- Fixed to a lifting mast's standing stage; holds a swinging service prop that blocks the mast from coming down.
- Datum: mast centre line, x forward, y left.
- Two upright channels stand back to back: webs at y ±45, x −50 to 50, flanges reaching out to y ±80.
- A Ø60 ram barrel stands free on the centre line and must not be touched. Four thin leads run up behind it at x −37.
- The prop lies on the shelf and turns on an M12 bolt at x −65, y −62. It is 30 mm wide.
- Swung out to the rear, it carries 6.8 kN from the moving mast's flat foot, which begins at x −102; as the prop bends, the foot bears on that inner edge.
- Moving parts pass from y ±85 outward, and from x −102 rearward.
- 600 a year.

The prop acts as a lever over the shelf's rear edge at x −96, which leaves 6 mm to the passing foot. The load at x −102 is 52 mm behind the channel's flange, so the shelf bends there with 6.8 kN × 52 mm = 354 N·m. Counting only the 35 mm of plate along that flange, 15 mm thickness gives 354,000 / 1,312 = 270 MPa. The rest of the wing shares the load, but by this sum S235 would yield, so I use S355.

The plate is laser-cut to a T. Its stem fills the 90 mm between the webs, and its wings reach 46 mm behind the flanges, where the prop needs a seat. Both are welded to the channels, so the shelf also ties them together.

A 68 mm hole leaves 4 mm all round the barrel, and a small bay at its back lets the leads pass. The bolt's hole is drilled to 12.2 mm, so that the prop swings without wobble.

CAD program (CadQuery, mm):

```python
"""Prop shelf."""

import cadquery as cq

THICK = 15
WEB = 100
FLANGE = 35
BACKS = (45, 85, 125, 165)  # back of each stage's channel
CHAIN_X = 80
PROP_AT = (-65, -62)
BARREL = 60


def fixed_shelf():
    """A plate between the fixed channels and behind them; the ram stands free in it, with leads along its back."""
    wing = BACKS[0] + FLANGE
    half = [(-CHAIN_X - 16, wing), (-WEB / 2, wing), (-WEB / 2, BACKS[0]), (WEB / 2, BACKS[0])]
    plate = (
        cq.Workplane("XY")
        .polyline(half + [(x, -y) for x, y in reversed(half)])
        .close()
        .extrude(-THICK)
        .edges("|Z and <X")
        .fillet(10)
    )
    return (
        plate.faces(">Z")
        .workplane(origin=(0, 0, 0))
        .pushPoints([(0, 0)])
        .hole(BARREL + 8)
        .pushPoints([(-BARREL / 2 - 4, 0)])
        .hole(16)
    )


result = (
    fixed_shelf()
    .faces(">Z")
    .workplane(origin=(0, 0, 0))
    .pushPoints([PROP_AT])
    .hole(12.2)
)
```
